The lower disc of a fan wheel joins nine blades to the motor's rotor. Datum: the axis, on the rotor's seat.
- Rotor: spigot 101.96 across, seat 134 across, four M5 threads on a circle of 120, at 0° and 90°.
- Blades: 1.5 thick, evenly spaced, each curved at 185 radius round a centre 85 from the axis. Lugs 9.7 long point down at 36° and 72° on that curve, measured counter-clockwise, seen from above, from the line that runs from its centre through the axis.
- Below the disc, four screws with 10 mm heads at (±35, ±80) hold the motor. A key must reach them from above with the wheel in place.
- 1300 rpm, day and night, in air to 40 °C. Each blade pulls outward with 100 N, half of it on this disc.
- Balance grade G6.3 with the rotor. At most 400 across.
- 3,000 a year.

At 1300 rpm G6.3 allows the mass centre to lie 6.3/136 = 0.046 mm off the axis. The seat on the spigot therefore decides how this disc is made. It is laser cut from 2 mm aluminium 5052-H32 with the bore left small, and the bore is then milled to 102 mm. With 0.04 mm of play the disc sits at most 0.02 mm off centre, and balancing takes out the rest.

The disc is 380 mm across. Its rim runs at 26 m/s, where ρu² = 2,680 x 26² is only 1.8 N/mm², so a light flat sheet is enough.

Eighteen slots, 11 x 1.8 mm, take the blades' lugs, which are staked underneath. Four 12 mm holes repeat the pattern of the motor's screws. Once the wheel is turned into line, a key and even the screw heads pass through, so the balanced wheel never has to leave its rotor.

The model, in CadQuery:

```python
"""Impeller back plate."""

import cadquery as cq

THICK = 2
CLEAR = {2.2: 2.8, 3: 3.6, 4: 4.8, 5: 5.8, 6: 7, 10: 10.5}
MOUNT_PITCH = (70, 160)
HEAD_HOLE = 12
WHEEL_D = 380
BLADES = 9
BLADE_R = 185
BLADE_OFFSET = 85
LOWER_LUGS = (36, 72)
LUG_SLOT = (11, 1.8)
ROTOR_D = 102
ROTOR_PCD = 120


def turn(angle):
    return cq.Location((0, 0, 0), (0, 0, 1), angle)


BLADE_PLACES = [turn(360 * i / BLADES) * cq.Location((-BLADE_OFFSET, 0, 0)) for i in range(BLADES)]


def lug_slots(lugs):
    places = [place * turn(a) * cq.Location((BLADE_R, 0, 0)) for place in BLADE_PLACES for a in lugs]
    return cq.Workplane("XY").pushPoints(places).slot2D(*LUG_SLOT, angle=90).extrude(THICK)


bore = ROTOR_D

plate = (
    cq.Workplane("XY")
    .circle(WHEEL_D / 2)
    .circle(bore / 2)
    .extrude(THICK)
    .faces(">Z")
    .workplane(origin=(0, 0, THICK))
    .polarArray(ROTOR_PCD / 2, 0, 360, 4)
    .hole(CLEAR[5])
    .faces(">Z")
    .workplane(origin=(0, 0, THICK))
    .rarray(*MOUNT_PITCH, 2, 2)
    .hole(HEAD_HOLE)  # the way to the motor's screws: the wheel stays on its rotor
    .cut(lug_slots(LOWER_LUGS))
)

result = plate
```
